A robot keeps its position memory alive with a battery and a small circuit board on top of its base. They need a cover that resists knocks and keeps out dust and splashes (IP54).

Heights are from the machined seat; plan sizes are from the cover's centre, x rearward, y across. The contents fill 83 × 117 mm and rise 16 mm. Two posts, 20 mm tall with M4 threads in their tops, stand at y ±64. A foam gasket on the seat is to be squeezed to 3.4 mm.

The turret swings overhead: nothing may rise above 41 mm, even while the cover is lifted off its posts. A stop lug sweeps past 58 mm ahead of centre. The seat ends 48 mm behind centre. Battery changes come every few years. Quantity: 400 a year.

Headroom sets the height. The hood must rise 16.6 mm before its rim clears the posts, so with its top at 24 mm it reaches 40.6 of the 41 allowed.

I make it as a sand casting in A356. A folded sheet box would need its corners welded to be tight, and 400 a year doesn't pay for a mould. The casting also gives a rigid rim for the gasket.

The rim measures 95 × 150 mm and is 4 mm wide; the roof is 3 mm thick. Two bosses inside the roof rest on the posts. Their seats and the rim are milled in one set-up, because the height between them fixes the gasket's squeeze. The screws can then be tightened fully without crushing the foam.

The walls lean by 1.5° so that the pattern draws. The top is milled flat, which gives the seals under the two screw heads a clean face.

CAD program (CadQuery, mm):

```python
"""Battery hood. The origin is on the robot's waist axis, at floor level: the seat lies at z = 131 and the cover's centre at x = 247.5."""

import cadquery as cq

DRAFT = 1.5  # degrees
CLEAR = {3: 3.4, 4: 4.5, 5: 5.5, 6: 6.6, 8: 9, 10: 11, 12: 13.5}

HOOD_X, HOOD_L, HOOD_W, HOOD_SEAT, HOOD_TOP = 200, 95, 150, 131, 155
HOOD_AT = (HOOD_X + HOOD_L / 2, 0)
HOOD_POSTS = [(HOOD_AT[0], 128 / 2), (HOOD_AT[0], -128 / 2)]
HOOD_WALL, HOOD_STOCK, HOOD_POST_L = 4, 2, 20
FOAM_T, FOAM_SQUEEZE = 5, 1.6  # the two posts stop the hood at this squeeze
HOOD_RIM = HOOD_SEAT + FOAM_T - FOAM_SQUEEZE
HOOD_PARTING = HOOD_RIM - HOOD_STOCK
HOOD_INSIDE = (HOOD_L - 2 * HOOD_WALL, HOOD_W - 2 * HOOD_WALL, 3)


def drafted_panel(w, h, r, start, end):
    """Draws a rounded panel from z = start up to z = end, narrowing by the draft."""
    panel = cq.Sketch().rect(w, h).vertices().fillet(r)
    return cq.Workplane("XY", origin=(*HOOD_AT, start)).placeSketch(panel).extrude(end - start, taper=DRAFT)


def hood_skin():
    return drafted_panel(HOOD_L, HOOD_W, 4, HOOD_PARTING, HOOD_TOP + HOOD_STOCK)


def hood_room():
    room = drafted_panel(*HOOD_INSIDE, HOOD_PARTING, HOOD_TOP - 3).faces(">Z").edges().fillet(2)
    posts = (
        cq.Workplane(cq.Plane(origin=(0, 0, HOOD_TOP), xDir=(1, 0, 0), normal=(0, 0, -1)))
        .pushPoints(HOOD_POSTS)
        .circle(18 / 2)
        .extrude(HOOD_TOP - (HOOD_SEAT + HOOD_POST_L - HOOD_STOCK), taper=DRAFT)
    )
    return room.cut(posts)


# rim and top, machined flat
machined = cq.Workplane("XY", origin=(*HOOD_AT, HOOD_RIM)).box(
    HOOD_L + 4, HOOD_W + 4, HOOD_TOP - HOOD_RIM, centered=(True, True, False)
)

# post seats
seats = (
    cq.Workplane("XY", origin=(0, 0, HOOD_SEAT + HOOD_POST_L))
    .pushPoints(HOOD_POSTS)
    .circle(10 / 2)
    .extrude(-(HOOD_STOCK + 1))
)

hood = hood_skin().cut(hood_room()).intersect(machined).cut(seats)

# screws
hood = (
    hood.copyWorkplane(cq.Workplane("XY", origin=(0, 0, HOOD_TOP)))
    .pushPoints(HOOD_POSTS)
    .hole(CLEAR[4])
)

result = hood
```
